A lifting mast rests on the bronze nut of its lead screw, and this piece joins the two. The mast is a 50 mm square tube, and the screw's axis stands 49 mm in front of its front face. Four M5 bolts pass through the tube, 32 mm apart across and at 28 and 52 mm below this piece's top level. The nut has a 24 mm barrel that points up and a 42 mm flange that pushes from below. Two M4 shoulder screws, 16.5 mm before and behind the screw's axis, guide it, so that it can sink away. The lift can push with 700 N at most. It works in a damp shaft with some grease; 200 a year.

Two flat faces at a right angle are needed, so I saw 50 mm lengths off an extruded 6061-T6 angle of 75 by 60 by 8 mm, and drill and tap them in a jig. Nothing has to be folded or welded.

The 60 mm leg lies on the tube and has four 5.5 mm holes for its bolts. The 75 mm leg reaches forward over the nut. Its 24.5 mm hole lets the barrel pass with 0.25 mm all round, so the nut finds its own place on the screw.

The leg bends most where it leaves the upright one, 41 mm from the screw's axis: 700 N × 41 mm over 50 × 8² / 6 mm³ is 54 MPa, well below what this alloy yields at. The 8 mm thickness also gives the M4 guide screws full threads. Their outer hole stays 9.5 mm from the end.

The model, in build123d:

```python
"""Nut angle, drawn upside down: z counts down from its top level, and y forward from the tube's front face. Its outer corner is the x axis."""

from math import cos, radians, sin
from build123d import *

MAST = 50
MAST_Y = -91
SLED_TOP = 700
MAST_BOLTS = [(x, z) for x in (-16, 16) for z in (648, 672)]
SCREW_Y = -165
NUT_PCD = 33
ADD = Mode.ADD
CUT = Mode.SUBTRACT
FRONT, SIDE = Plane.XZ, Plane.YZ  # heights on FRONT count toward -y
CENTRE = [(0, 0)]


def circle_of(pcd, count, start=0):
    return [(pcd / 2 * cos(radians(start + 360 * k / count)), pcd / 2 * sin(radians(start + 360 * k / count))) for k in range(count)]


def outline(points):
    """A sketch through corners (u, v) or (u, v, radius)."""
    if sum(a[0] * b[1] - b[0] * a[1] for a, b in zip(points, [*points[1:], points[0]])) < 0:
        points = points[::-1]
    with BuildSketch(mode=Mode.PRIVATE) as sketch:
        Polygon(*[p[:2] for p in points], align=None)
        for u, v, radius in (p for p in points if len(p) == 3):
            fillet(sketch.vertices().sort_by_distance((u, v, 0))[0], radius)
    return sketch.sketch


def pad(sketch, start, end, on=Plane.XY, mode=ADD):
    extrude(on.offset(start) * sketch, amount=end - start, dir=on.z_dir, mode=mode)


def bosses(d, start, end, places=CENTRE, on=Plane.XY, mode=ADD):
    with BuildSketch(mode=Mode.PRIVATE) as sketch:
        with Locations(*places):
            Circle(d / 2)
    pad(sketch.sketch, start, end, on, mode)


def holes(d, start, end, places=CENTRE, on=Plane.XY):
    bosses(d, start, end, places, on, CUT)


moved = lambda points, *places: [(x + u, y + v) for x, y in places for u, v in points]
NUT_REACH, ANGLE, NUT_GUIDES = MAST_Y - MAST / 2 - SCREW_Y, (75, 60, 8), circle_of(NUT_PCD, 2, 90)

with BuildPart() as angle:
    pad(outline([(0, 0), (ANGLE[0], 0), (ANGLE[0], ANGLE[2]), (ANGLE[2], ANGLE[2]), (ANGLE[2], ANGLE[1]), (0, ANGLE[1])]), -MAST / 2, MAST / 2, SIDE)
    holes(24.5, 0, ANGLE[2], [(0, NUT_REACH)])
    holes(4, 0, ANGLE[2], moved(NUT_GUIDES, (0, NUT_REACH)))
    holes(5.5, -ANGLE[2], 0, [(x, SLED_TOP - z) for x, z in MAST_BOLTS], FRONT)

result = angle.part
```
